- The upright web between the two carbon caps of a drone wing's main spar.
- Datum: x from the aircraft's centreline, z from the chord plane.
- End ribs: 3 mm, with inner faces at x 273 and 934. Each has a slot for the web, 3.15 mm wide and 16.15 mm tall, centred on the chord plane.
- Ribs between: 3 mm, at x 350.5, 522.3, 577.7, 755 and 873.5. They are pushed down on to the web from above, and each has a 3.15 mm slot that opens downward from the chord plane.
- Caps: 10 × 1.2 mm strips, which lie under the skins. The room between them is about 52 mm tall at the root and 47 mm at the tip.
- Load in a 3 g turn: a joining tube takes over the bending between x 270 and 520. The caps' moment grows there from nothing to 35 N m, so the web carries about 140 N of shear.
- A servo lead crosses the web at x 620.
- 400 a year; one design serves both wings.

The caps take the bending, and the web has to hold them apart and carry 35 N m ÷ 0.25 m = 140 N of shear. A 3 mm birch plywood plate does this, and a laser cuts its tapered outline and slots together.

The ribs come from above, so the web has a 3.15 mm slot for each, which opens upward from the chord plane. About half the height is left below it: 25 × 3 mm². The shear there peaks at 1.5 × 140/75 = 2.8 MPa, which plywood carries.

The outline stops 0.1 mm short of the caps to leave room for glue. A 16 mm tab at each end enters the end rib. The root's tab is the weakest section: if it passes the 140 N alone, the shear in its 16 × 3 mm² peaks at 1.5 × 140/48 = 4.4 MPa, about half of what birch plywood bears. Seven 22 mm holes between the ribs save weight, and the one at x 620 passes the servo lead. They leave more wood than the slots do, so they don't set the strength. The plate is flat and can be turned over for the other wing.

The model, in build123d:

```python
"""Spar web, drawn flat: X runs along the span from the aircraft's centreline, and Y is the height over the chord plane, the brief's z.

The functions for the wing's form have Y aft and Z up instead.
"""

import math
from build123d import *

ROOT = 270  # where a wing comes off the centre body
WING_END = 937
ROOT_ROW = (-114, 371, 56)  # leading edge, trailing edge, thickness
END_ROW = (0, 430, 47)
CENTRE_ROW = (-236, 436, 57)
CENTRE_BLEND = (106, 110, 100)  # how far each of the three reaches along the span
EDGE = 0.8  # half the trailing edge's thickness
CAMBER = 0.08  # reflexed
HUMP_H, HUMP_W = 51, 88
CHIN_H, CHIN_W = 9, 120
SKIN = 0.9
BOND = 0.15  # glue line between frame and skin, and in printed seats
SEAM = 0.09  # half the glue line between two skins
PLY = 3
SLOT = PLY + 0.15
TAB = 16
SPAR_Y = 99
CAP_W, CAP_T = 10, 1.2  # carbon spar caps
MOTOR_X = 550
NACELLE_W = 52
ELEVON_X = (352, 872)
RIB_X = {"root": ROOT + PLY / 2, "inner": ELEVON_X[0] - PLY / 2, "inner motor": MOTOR_X - (NACELLE_W + SLOT) / 2 - 0.1,
         "outer motor": MOTOR_X + (NACELLE_W + SLOT) / 2 + 0.1, "middle": 755, "outer": ELEVON_X[1] + PLY / 2, "end": WING_END - PLY / 2}


def fade(x, width):
    return math.exp(-(abs(x) / width) ** 2.4)


def station(x):
    """Leading edge, trailing edge and thickness of the centre body and inner wing at x."""
    wing = [a + (b - a) * (abs(x) - ROOT) / (WING_END - ROOT) for a, b in zip(ROOT_ROW, END_ROW)]
    return [v + (centre - v) * fade(x, width) for v, centre, width in zip(wing, CENTRE_ROW, CENTRE_BLEND)]


def airfoil(u, thickness, side):
    """Height of the upper (side 1) or depth of the lower (side -1) surface at the fraction u of the chord."""
    return thickness * math.sqrt(u) * (1 - u) * (1.66 - 0.95 * u + 0.55 * u * u) * (1 + side * CAMBER * (1 - 1.5 * u)) + EDGE * u


def surface(x, t, side):
    """A point of the outer surface; t runs from 0 at the leading edge to 1 at the trailing edge."""
    lead, trail, thickness = station(x)
    u = math.sin(t * math.pi / 2) ** 2
    if side > 0:
        s = x / (HUMP_W * (1 - 0.1 * u * u))
        swell = HUMP_H * u ** 0.6 * (1 - u ** 6) * math.exp(-0.3 * s ** 2 - 0.7 * s ** 4)
    else:
        swell = CHIN_H * (math.sqrt(u / 0.02) * math.exp(0.5 - u / 0.04) - 3 * u * (1 - u) ** 3) * fade(x, CHIN_W)
    return Vector(x, lead + u * (trail - lead), side * (SEAM + airfoil(u, thickness, side) + swell))


def under(x, t, side, depth):
    """The point in the same section that lies depth under the outer surface."""
    if not depth:
        return surface(x, t, side)
    t = min(t, 0.995)
    along = surface(x, t + 1e-4, side) - surface(x, max(t - 1e-4, 0), side)
    normal = (surface(x + 0.01, t, side) - surface(x - 0.01, t, side)).cross(along).normalized() * side
    return surface(x, t, side) - Vector(0, normal.Y, normal.Z) * (depth / (1 - normal.X ** 2))


def height(x, y, side, depth=0):
    """z of the surface that lies depth under the skin, over the place x, y."""
    low, high = 0, 1
    for _ in range(18):
        t = (low + high) / 2
        point = under(x, t, side, depth)
        low, high = (t, high) if point.Y < y else (low, t)
    return point.Z


def frame_edge(x, y, side, thickness=PLY):
    """Where a plate that stands along X at y ends under the skin."""
    return side * min(side * height(x, y + way * thickness / 2, side, SKIN + BOND) for way in (-1, 1))


def steps(a, b, count, crowd=1):
    """From a to b; with crowd over 1 the steps are shorter near a."""
    return [a + (b - a) * (k / count) ** crowd for k in range(count + 1)]


def frame_outline(y, left, right, count, thickness=PLY, inset=0):
    upper, lower = ([(x, frame_edge(x, y, side, thickness) - side * inset) for x in steps(left, right, count)] for side in (1, -1))
    with BuildSketch() as outline:
        with BuildLine():
            Spline(upper)
            Spline(lower)
            Line(upper[0], lower[0])
            Line(upper[-1], lower[-1])
        make_face()
    return outline.sketch


SPAR_X = (ROOT + PLY, WING_END - PLY)

with BuildPart() as web:
    with BuildSketch():
        add(frame_outline(SPAR_Y, *SPAR_X, 8, CAP_W, CAP_T + 0.1))
        with Locations(*[(x, 0) for x in SPAR_X]):
            Rectangle(2 * PLY, TAB)
        with Locations(*[(x, 0) for name, x in RIB_X.items() if name not in ("root", "end")]):
            Rectangle(SLOT, 60, align=(Align.CENTER, Align.MIN), mode=Mode.SUBTRACT)
        with Locations(*[(x, 0) for x in (400, 440, 480, 620, 665, 710, 820)]):
            Circle(11, mode=Mode.SUBTRACT)
    extrude(amount=PLY / 2, both=True)

result = web.part
```
